- With the pan off a switch box, this pawl must stop the handle within 3 degrees of OFF. The fitted pan pushes it aside.
- Datum: the handle's shaft axis, and the front face of the arm that turns with it.
- Arm at OFF: 3 mm thick, end 52 mm left, upper edge 0.5 mm up. It rises on switching on. With the pan fitted it needs 3 mm of clearance.
- The pan comes straight up with an upright hook. When home, the hook's left face is 55 mm left and its top 25 mm down. It spans 11.5 mm in front to 6.5 mm behind. The pan's floor is 43.5 mm down.
- Ceiling: 58.5 mm up, with an M4 stud 47 mm left and 5.8 mm in front.
- The case's front wall is 14.8 mm in front.
- A forced handle gives 4.5 N m.
- Yearly need: 3,000.

The pawl has to be its own spring, so I cut it from 1.2 mm hard spring strip by laser and fold it. One nut holds its top flange to the ceiling.

It is drawn without its bow, in its place with the pan fitted. The top fold is made 7 degrees tighter, so without the pan the shoulder swings in 55 × sin 7° = 6.7 mm.

In truth the strip bows when the hook holds its lower end. Of the hook's 10 mm, the shoulder moves only 10 × (55/83)² × (3 − 55/83) / 2 = 5.1 mm. Hung in line with the hook's face, it would stay 1.6 mm too far in and clear the arm by 1.4 mm, not 3. So the strip hangs 1.6 mm outside that face, 9.6 mm from the middle of the stud's hole, and is folded 3.3 degrees inwards at the shaft's height to meet the hook. With the pan fitted, the shoulder clears the arm by 3 + 1.6 + 5.1 − 6.7 = 3 mm. Without it, the shoulder lies 6.7 − 1.6 − 3 = 2.1 mm over the arm.

- **Strip:** 11 mm wide, it runs 1.3 mm in front of the arm, so only the shoulder meets it.
- **Force:** the hook bends it 10 mm at 83 mm from the fold: 3 × 206,000 × 1.58 × 10 / 83³ = 17 N.
- **Tail:** it slopes 16 mm outwards. Sprung in, its tip is still 3.7 mm outside the hook, so the rising hook always meets the slope.

A forced handle pushes up with 4,500 / 50 = 90 N. With its lower end free, a 0.8 mm strip would buckle at π² × 206,000 × 0.47 / (4 × 55²) = 79 N, so only friction on the arm could hold it. At 1.2 mm it buckles at 79 × 1.5³ = 267 N. This must still be tested.

The model, in build123d:

```python
"""Pan pawl. Z points up and Y to the rear. The handle's shaft axis is at X = 55, Z = 48, and the arm's front face at Y = -86.7."""

from build123d import *

CUT, COMMON = Mode.SUBTRACT, Mode.INTERSECT
HEIGHT = 108
SHEET = 1.5
CEILING = HEIGHT - SHEET
FOOT_H = 3
PITCH, COPPER = 29, 2
POLES = [(k - 1.5) * PITCH + COPPER / 2 for k in range(4)]
SHAFT_Z = 48
SLEEVE_GAP = 5.2
DOG_L = 12
CAM_T = 3
EAR_Y = 92.5
PIN = 3
DRIVE_PIN_Y = POLES[0] - PITCH + SLEEVE_GAP / 2 - DOG_L - PIN / 2 - 0.3
SECTOR_Y = DRIVE_PIN_Y - 1
PAN_HOOK_H = 18.5
PAWL_T = 1.2  # 0.8 mm strip would buckle under a forced handle
PAWL_STUD = 8
PAWL_OUT = 1.6  # the strip hangs this far outside the hook's face, since it bows when the hook holds it aside


def raised(sketch, z0, z1, draft=0, mode=Mode.ADD, on=Plane.XY, blend=0):
    """Extrudes a sketch from z0 to z1, narrowing by the draft, its far edges rounded by the blend."""
    solid = Solid.extrude_taper(sketch.face(), (0, 0, abs(z1 - z0)), draft) if draft else Solid.extrude(sketch.face(), (0, 0, abs(z1 - z0)))
    if blend:
        solid = solid.fillet(blend, solid.edges().group_by(Axis.Z)[-1])
    add(on.offset(z0) * (solid if z1 > z0 else solid.mirror(Plane.XY)), mode=mode)


def pad(points, z0, z1, r=0, **how):
    """A boss or pocket with this outline and corner radius."""
    with BuildSketch() as s:
        Polygon(*points)
        if r:
            fillet(s.vertices(), r)
    raised(s.sketch, z0, z1, **how)


def pegs(places, d, z0, z1, **how):
    """Round bosses or holes."""
    for place in places:
        with BuildSketch() as s, Locations(place):
            Circle(d / 2)
        raised(s.sketch, z0, z1, **how)


def folded(points, t, z0, z1, on, radii=None):
    """Sheet to the left of these points; the inside radii are one thickness unless given."""
    line = [Vector(point) for point in points]
    normals = [Vector(0, 0, 1).cross(b - a).normalized() for a, b in zip(line, line[1:])]
    turns = list(zip(normals[:1] + normals, normals + normals[-1:]))
    other = [point + (a + b) * t / (1 + a.dot(b)) for point, (a, b) in zip(line, turns)]
    with BuildSketch() as s:
        Polygon(*line, *reversed(other))
        for k, r in enumerate(radii or [t] * (len(line) - 2), 1):
            left = turns[k][0].cross(turns[k][1]).Z > 0
            for corner, outside in ((line[k], left), (other[k], not left)):
                fillet(s.vertices().sort_by_distance(corner)[0], r + t * outside)
    raised(s.sketch, z0, z1, on=on)


edge, waist, nose, shoulder, knee = -EAR_Y - 6.5, SECTOR_Y - CAM_T - 1.3, SECTOR_Y + 2, SHAFT_Z + 2.5, FOOT_H + PAN_HOOK_H - 1
with BuildPart() as p:
    folded([(-16, knee - 15), (0, knee), (-PAWL_OUT, SHAFT_Z), (-PAWL_OUT, CEILING - PAWL_T), (2 * PAWL_STUD, CEILING - PAWL_T)], PAWL_T, -nose, -edge, Plane.XZ, [4 * PAWL_T] * 3)
    pad([(edge, 0), (waist, 0), (waist, shoulder), (nose, shoulder), (nose, shoulder + 8), (waist, shoulder + 30), (waist, HEIGHT), (edge, HEIGHT)], -20, 20, r=0.8, mode=COMMON, on=Plane.YZ)
    pegs([(PAWL_STUD, -EAR_Y)], 4.3, CEILING - PAWL_T, CEILING, mode=CUT)

result = p.part
```
